This bracket hangs a small gearmotor under the circuit board that forms a robot car's chassis. The same part must serve left and right. The datum is midway between the gearbox's two cross holes, on its inboard face; x runs toward the axle and y up.

- Cross holes for M3 screws at (0, ±8.75) mm. A locating peg, 4 mm across and 2 mm high, at (9.5, 0). Axle at (20.5, 0).
- The board's underside is at y = 15.5 mm; it is 1.6 mm thick. On a line 2.5 mm inboard of the gearbox face it has 2.6 mm holes at x = -10 and 5 for M2.5 x 6 screws from above, and a slot 8.4 x 5.3 mm centred at x = -2.5.
- A 24 mm disc on the axle turns 6 mm inboard of the gearbox face; its 8 mm hub reaches back to 0.5 mm from the gearbox.
- Wheel load 2.6 N, 32.2 mm outboard of the gearbox face; stalled torque 0.17 N m.
- 4,000 a year.

Everything on the gearbox side lies in one plane, so a flat plate on edge does the job: 5 mm aluminium 6061-T6, laser-cut, then drilled and tapped in its top edge. It can take the gearbox on either face, so it serves both sides.

Five millimetres leaves 1 mm to the turning disc and 1.25 mm of metal on each side of an M2.5 thread. The wheel's load tries to tip the plate about its outer edge: 2.6 x 32.2 / 2.5 = 33 N, shared by two screws, which is light. The threads are 5.6 mm deep and the screws enter 4.4 mm.

A 7 mm tongue, 1.4 mm high, enters the board's slot and places the bracket while the screws go in. The peg's hole is 4.1 mm and the cross holes 3.2 mm, close fits that hold the gearbox in its place.

The front lug is only 9 mm deep, enough for its 7 mm drilling. The plate ends 2.5 mm short of the disc's hub. A window opens the middle.

The part in CadQuery (millimetres):

```python
"""Motor mount. x and y are the brief's; z = 0 is the plate's middle plane, 2.5 inboard of the gearbox's face."""

import cadquery as cq

M25 = 2.5
M25_PITCH = 0.45
M3_CLOSE = 3.2
AXLE_Z = 32.5
MAIN_Z = 48
PEG_X = -11
PEG_HOLE = 4.1
BOLT_X, BOLT_SPAN = -20.5, 17.5
MOUNT_T, MOUNT_LOW, MOUNT_HIGH = 5, 12, MAIN_Z - AXLE_Z
MOUNT_FRONT, MOUNT_LEG, MOUNT_REAR, MOUNT_LUG, MOUNT_CUT = -13, -7.5, 14, 9, 9
MOUNT_WINDOW, MOUNT_WINDOW_R = (7, 8), 2.5
KEY_X, KEY_L, KEY_H = -2.5, 7, 1.4  # its tongue, which enters a slot in the main board
MOUNT_SCREW_X, MOUNT_THREAD, MOUNT_DRILL = (-10, 5), 5.6, 7
MOUNT_OUTLINE = [(MOUNT_FRONT, MOUNT_HIGH, 0), (KEY_X - KEY_L / 2, MOUNT_HIGH, 0), (KEY_X - KEY_L / 2, MOUNT_HIGH + KEY_H, 0.5), (KEY_X + KEY_L / 2, MOUNT_HIGH + KEY_H, 0.5),
                 (KEY_X + KEY_L / 2, MOUNT_HIGH, 0), (MOUNT_REAR, MOUNT_HIGH, 0), (MOUNT_REAR, MOUNT_CUT - MOUNT_LOW, 2), (MOUNT_REAR - MOUNT_CUT, -MOUNT_LOW, 2),
                 (MOUNT_LEG, -MOUNT_LOW, 1), (MOUNT_LEG, MOUNT_HIGH - MOUNT_LUG, 2.5), (MOUNT_FRONT, MOUNT_HIGH - MOUNT_LUG, 1)]  # clockwise


def rounded_plate(corners, thickness):
    """A plate through corners (x, y, radius), centred on z = 0."""
    plate = cq.Workplane("XY").polyline([c[:2] for c in corners]).close().extrude(thickness / 2, both=True)
    for x, y, radius in corners:
        if radius:
            plate = plate.edges("|Z").edges(cq.selectors.NearestToPointSelector((x, y, 0))).fillet(radius)
    return plate


window = cq.Workplane("XY").box(*MOUNT_WINDOW, MOUNT_T).edges("|Z").fillet(MOUNT_WINDOW_R)

mount = (
    rounded_plate(MOUNT_OUTLINE, MOUNT_T)
    .cut(window)
    .faces(">Z").workplane(origin=(0, 0, 0))
    .rarray(1, BOLT_SPAN, 1, 2).hole(M3_CLOSE)  # TT gearmotor's cross holes
    .pushPoints([(PEG_X - BOLT_X, 0)]).hole(PEG_HOLE)  # and its peg
)

screws = cq.Workplane("XZ", origin=(0, MOUNT_HIGH, 0)).pushPoints([(x, 0) for x in MOUNT_SCREW_X])
mount = (
    mount
    .cut(screws.circle(M25 / 2).extrude(MOUNT_THREAD))
    .cut(screws.circle((M25 - M25_PITCH) / 2).extrude(MOUNT_DRILL))
)

result = mount
```
